Between the two opposed slides of a small gripper stand four upright needles, 1.5 mm across and 5.8 long, which spin in place as the slides pass; something must keep them upright and in position. They stand in pairs, 0.04 mm apart, centred at x ±6.4 mm, at mid-height 5 above the guide's underside, in a gap 1.5 mm wide. The free height is from 1 to 9 mm, where the guide's roof has two blind holes, 2 mm across and 1.7 deep, above the pairs. End plates on the moving slides come to within 9.0 mm of the centre on each side, and a pinion 3.87 mm across comes down on the centre to height 4.6. It is greased and lightly loaded; 500 a year.

The cage only steers the needles, so a flat acetal piece cut from 1.2 mm sheet will do. It leaves 0.15 mm to each slide.

- **Windows:** 3.2 × 6.0 mm, one for each pair. The 0.2 mm of play lets a needle lean by 0.2 / 5.8, about 2°.
- **Lugs:** two, 1.5 mm wide and high, stand in the roof's holes and stop the cage from travelling with a slide. Their tips are chamfered for entry.
- **Length:** 17.6 mm ends 0.2 short of the end plates at their nearest.
- **Height:** 7.8 mm fits the 8 mm of room.
- **Notch:** 4.8 mm wide and open at the top, it clears the pinion by nearly 0.5 on each side and by 0.4 below. A strip 3.1 mm high remains under it and joins the two halves.

The part in OpenSCAD (millimetres):

```openscad
// Needle cage. A window for each pair of needles, in which they can lean 2 degrees, and a notch for the pinion.
// Drawn flat: y points up in the gripper, and y = 0 is the needles' mid-height, 5 above the guide's underside.

$fn = 96;

LEAD_IN = 0.3;
GUIDE_H = 14;
STROKE = 3;
CHANNEL_H = 9;
SLIDE_L = 22;
END_PLATE_T = 0.5;
RACE_L = SLIDE_L - 2 * END_PLATE_T;
RACK_Z = 3.9;
NEEDLE_D = 1.5;
NEEDLE_L = 5.8;
NEEDLE_X = 6.4;
NEEDLE_FLOOR = 1;
NEEDLE_Z = (NEEDLE_FLOOR + CHANNEL_H) / 2;
CAGE_T = 1.2;
CAGE_PLAY = 0.2;
CAGE_NOTCH_W = 4.8;
LUG_W = 1.5;
LUG_H = 1.5;
CAGE_L = RACE_L - STROKE - 2 * CAGE_PLAY;
CAGE_H = CHANNEL_H - NEEDLE_FLOOR - CAGE_PLAY;
OUTPUT_PINION_Z = RACK_Z + 0.7 - GUIDE_H;

notch_foot = GUIDE_H + OUTPUT_PINION_Z - 2 * CAGE_PLAY - NEEDLE_Z;

module lug() {
    top = CAGE_H / 2 + LUG_H;
    polygon([
        [-LUG_W / 2, 0],
        [LUG_W / 2, 0],
        [LUG_W / 2, top - LEAD_IN],
        [LUG_W / 2 - LEAD_IN, top],
        [-LUG_W / 2 + LEAD_IN, top],
        [-LUG_W / 2, top - LEAD_IN]
    ]);
}

module notch() {
    r = CAGE_T / 2;
    translate([0, notch_foot + CAGE_H / 2])
        offset(r = r)
            offset(delta = -r)
                square([CAGE_NOTCH_W, CAGE_H], center = true);
}

module outline() {
    difference() {
        union() {
            square([CAGE_L, CAGE_H], center = true);
            for (side = [-1, 1])
                translate([side * NEEDLE_X, 0])
                    lug();
        }
        for (side = [-1, 1])
            translate([side * NEEDLE_X, 0])
                square([2 * NEEDLE_D + CAGE_PLAY, NEEDLE_L + CAGE_PLAY], center = true);
        notch();
    }
}

linear_extrude(height = CAGE_T)
    outline();
```
